- Job: body of a 60 mm servo motor. It holds the stator, joins the two end shields and sheds at least 40 W to air.
- Datum: rear end face and bore axis; the leads are on the left (-x) side.
- Front shield: seats 94.5 mm ahead, ±0.05; spigot 53.96 x 3.5 mm. Rear shield: spigot 52.96 x 3.5 mm. Both carry O-rings.
- Stator: 54.08 mm across, from 16.8 to 76.8 mm, inserted from the front. A 2.02 mm pin at 72 mm, left, clocks it.
- Four M3 tie screws run through at (±26.5, ±17), 2 kN each. A 2 mm dowel stands 2.75 mm into each end at (-27.7, 10).
- Left side: flat seat for a cable outlet, M3 screws 5 mm up and ±13 across; plug 13.2 x 4.2 mm, centred 6 mm up; peg 2.4 x 1.6 mm, 14.7 mm up.
- Mounting screw heads, 8.5 mm, at (±24.75, ±24.75) stay free.
- Envelope 62 x 62 mm. IP64. 20,000 a year.

Everything outside the bore can keep one section over the full length, so I extrude it in 6063-T6, which conducts heat well, and saw it 1 mm too long. A saw can't hold the ±0.05 mm between the shields' seats, so both ends are then faced to 94.5 mm. A section of its own is justified at 20,000 a year.

Corners are cut back to flats 40.5 mm wide, which clears the screw heads by 0.25 mm. Two sides have six cooling grooves and the right side four, as the tie screws need the metal there. The grooves are 6.2, 4 and 2.3 mm deep from the corner inward. They follow the bore and leave about 1.9 mm of wall. The left side stays plain for the outlet.

The bore is 54 mm from the front and 53 mm behind. The step at 16.8 mm stops the stator. The outlet's screw holes are tapped 4.7 mm deep and end short of the bore, so water can't follow the threads. A 13.8 x 6 mm window passes the plug.

The part in CadQuery (millimetres):

```python
"""Housing."""

import math
import cadquery as cq

FRAME = 60
FLAT = 40.5  # width of each side between the corner reliefs
RELIEF_R = 4  # the reliefs clear the 8.5 heads of the M5 mounting screws (ISO 4762)
EDGE_R = 1
SCREW_OUT, SCREW_ACROSS = 26.5, 17  # tie screws, in the left and right sides
M3_CLEAR = 3.4
LEAD_IN = 0.5
M3_DRILL, RUN_OUT = 2.5, 0.8  # a blind hole is drilled so much deeper than it is tapped
DOWEL_D = 2
DOWEL_CLEAR = 2.1
DOWEL_PLACE = (-27.7, 10)
DOWEL_ROOM = 3.2
HOUSING_L = 94.5
FIN_W, FIN_PITCH, FIN_R = 2, 4.1, 0.4
FIN_DEPTHS = (6.2, 4, 2.3)  # from the corner inward, following the bore
CHANNEL_DEPTH, CHANNEL_SLOPE = 0.8, 1.4
STATOR_BORE, REAR_BORE = 54, 53  # the stack comes from the front and stops on the step between them
STATOR_PIN_AT = 72
WINDOW_W, WINDOW_H, WINDOW_R, WINDOW_AT = 13.8, 6, 1.5, 6.7  # for the motor plug
STACK_AT = 16.8  # from the housing's rear end
POWER_THREAD_L = 4.7
POWER_AT = 5  # above the housing's rear end
POWER_SCREW_Y = 13
POWER_TOP = 11.4
CLAMP_FROM = 8
SADDLE_HOLE_L = 1.8
TIE_PLACES = [(sx * SCREW_OUT, sy * SCREW_ACROSS) for sx in (1, -1) for sy in (1, -1)]


def tan(degrees):
    return math.tan(math.radians(degrees))


def spun(point, degrees):
    """The point turned about z; what follows x and y stays."""
    c, s = math.cos(math.radians(degrees)), math.sin(math.radians(degrees))
    return (point[0] * c - point[1] * s, point[0] * s + point[1] * c, *point[2:])


def outline(corners):
    """A sketch through corners (x, y, radius)."""
    sketch = cq.Sketch().polygon([c[:2] for c in corners + corners[:1]])
    for radius in sorted({c[2] for c in corners}):
        spots = [c[:2] for c in corners if c[2] == radius]
        sketch = (
            sketch.reset()
            .vertices()
            .filter(lambda v: any(math.dist(v.toTuple()[:2], s) < 1e-4 for s in spots))
            .fillet(radius)
        )
    return sketch.reset()


def frame_corners(sides=((), (), (), ())):
    """The relieved square; sides gives the corners of the grooves in the back, left, front and right side."""
    relief = [(FRAME / 2, FLAT / 2, EDGE_R), (FLAT / 2, FLAT / 2, RELIEF_R), (FLAT / 2, FRAME / 2, EDGE_R)]
    return [spun(c, 90 * k) for k, side in enumerate(sides) for c in (*relief, *side)]


def blind_m3(x, y, z, length):
    """A blind M3 hole that runs in from the left side, with the drill's run-out and point."""
    drill, floor = M3_DRILL / 2, length + RUN_OUT
    return (
        cq.Workplane("XY", origin=(x, y, z))
        .polyline([(-1, 0), (-1, 3 / 2), (length, 3 / 2), (length, drill), (floor, drill), (floor + drill / tan(70), 0)])
        .close()
        .revolve(360, (0, 0, 0), (1, 0, 0))
    )


def housing_corners():
    """The extruded outline. The left side is plain for the outlet; the right one lacks the grooves where the tie screws run."""

    def fins(first):
        half, top = [], FRAME / 2
        for k, depth in list(enumerate(FIN_DEPTHS))[first:]:
            outer, inner = FLAT / 2 - FIN_W - k * FIN_PITCH, FLAT / 2 - (k + 1) * FIN_PITCH
            half += [(outer, top, FIN_R), (outer, top - depth, 0.8), (inner, top - depth, 0.8), (inner, top, FIN_R)]
        edge = FLAT / 2 - FIN_W - len(FIN_DEPTHS) * FIN_PITCH
        half += [(edge, top, FIN_R), (edge - CHANNEL_SLOPE, top - CHANNEL_DEPTH, 3)]
        return half + [(-x, y, r) for x, y, r in reversed(half)]

    return frame_corners((fins(0), (), fins(0), fins(1)))


def window(plane):
    """The opening for the motor plug, on a plane whose x runs up the motor."""
    return (
        cq.Workplane(plane)
        .center(WINDOW_AT, 0)
        .rect(WINDOW_H, WINDOW_W)
        .extrude(-FRAME / 2)
        .edges("|X")
        .fillet(WINDOW_R)
    )


SADDLE_AT = (CLAMP_FROM + POWER_TOP) / 2
HOUSING_SIDE = cq.Plane(origin=(-FRAME / 2, 0, 0), xDir=(0, 0, 1), normal=(-1, 0, 0))

rear, front = REAR_BORE / 2, STATOR_BORE / 2
bore = (
    cq.Workplane("XZ")
    .polyline([(0, 0), (rear + LEAD_IN, 0), (rear, LEAD_IN), (rear, STACK_AT), (front, STACK_AT), (front, HOUSING_L - LEAD_IN), (front + LEAD_IN, HOUSING_L), (0, HOUSING_L)])
    .close()
    .revolve(360, (0, 0, 0), (0, 1, 0))
)
tie_holes = cq.Workplane("XY").pushPoints(TIE_PLACES).circle(M3_CLEAR / 2).extrude(HOUSING_L)

housing = cq.Workplane("XY").placeSketch(outline(housing_corners())).extrude(HOUSING_L).cut(bore).cut(tie_holes)
for end in (0, HOUSING_L):
    housing = housing.cut(
        cq.Workplane("XY", origin=(*DOWEL_PLACE, end)).circle(DOWEL_CLEAR / 2).extrude(DOWEL_ROOM, both=True)
    )
housing = housing.cut(window(HOUSING_SIDE))
housing = housing.cut(cq.Workplane(HOUSING_SIDE).center(STATOR_PIN_AT, 0).circle(DOWEL_D / 2).extrude(-FRAME / 2))
# for the saddle's peg
housing = housing.cut(
    cq.Workplane(HOUSING_SIDE).center(POWER_AT + SADDLE_AT, 0).circle(M3_DRILL / 2).extrude(-SADDLE_HOLE_L)
)
for side in (1, -1):
    housing = housing.cut(blind_m3(-FRAME / 2, side * POWER_SCREW_Y, POWER_AT, POWER_THREAD_L))

result = housing
```
